Four motor leads, up to 7 mm thick, pass through a robot's hollow roll joint and must not rub on its turning steel bore. Depths count from the outer face of the standing rear cover. The cover has a recess 63.4 mm wide and 3 mm deep, and a flange will close it. Behind the recess the cover's hole is 59 mm wide, down to 14 mm depth. The turning bore is 60 mm from 16 to 104 mm depth, then 62 mm, and 64 mm up to its end at 143 mm. It swings ±190° at up to 400°/s. Along the middle stands a guide tube of 39 mm outside diameter. The leads' moulded grommet, about 45 mm across its corners, must pass before that tube goes in. The joint may warm by 40 K. 1,500 joints a year.

Leads will slide along this tube as the joint turns, and the tube may touch the steel outside it. Acetal is smooth enough for both. It is turned from extruded tube, whose 55 mm bore stays as it comes.

That bore passes the grommet. Later it leaves 8 mm round the guide tube, enough for a 7 mm lead.

The outside is 58.8 mm, which gives a wall of 1.9 mm and 0.6 mm of air to the turning bore. A rise of 40 K takes up 58.8 × 0.00011 × 40 = 0.26 mm of those 1.2 mm across, so it won't seize. The cover's hole centres the tube with only 0.2 mm of play across, which the same heat just about takes up; but neither turns there, so a light grip does no harm.

A collar, 63 mm across and 3 mm thick, fills the recess in the cover, and the closing flange traps it there without screws. At the far end the liner stands 1 mm past the turning bore, so the leads never meet its edge.

The part in CadQuery (millimetres):

```python
"""Lead liner, drawn along Z: the cover's outer face is at z = 46, and depth grows with z."""

import cadquery as cq

LEAD = 0.5
BARREL_REAR = 66
SLEEVE_BORE = 60
LEAD_LINER_BORE = 55
ROOT_X = 177
ROOT_T = 12

J4_COVER_X = BARREL_REAR - 20
LEAD_LINER_D, LEAD_COLLAR = SLEEVE_BORE - 1.2, (63, J4_COVER_X + 3)
collar_d, collar_end = LEAD_COLLAR

# the collar
part = (
    cq.Workplane("XY", origin=(0, 0, J4_COVER_X))
    .circle(collar_d / 2)
    .extrude(collar_end - J4_COVER_X)
    .faces(">Z")
    .edges()
    .chamfer(LEAD)
)

# the sleeve and its bore, with a lead-in chamfer on each square end edge
result = (
    part.faces(">Z")
    .workplane()
    .circle(LEAD_LINER_D / 2)
    .extrude(ROOT_X + ROOT_T + 1 - collar_end)
    .faces(">Z")
    .workplane()
    .hole(LEAD_LINER_BORE)
    .faces("<Z or >Z")
    .edges()
    .chamfer(LEAD)
)
```
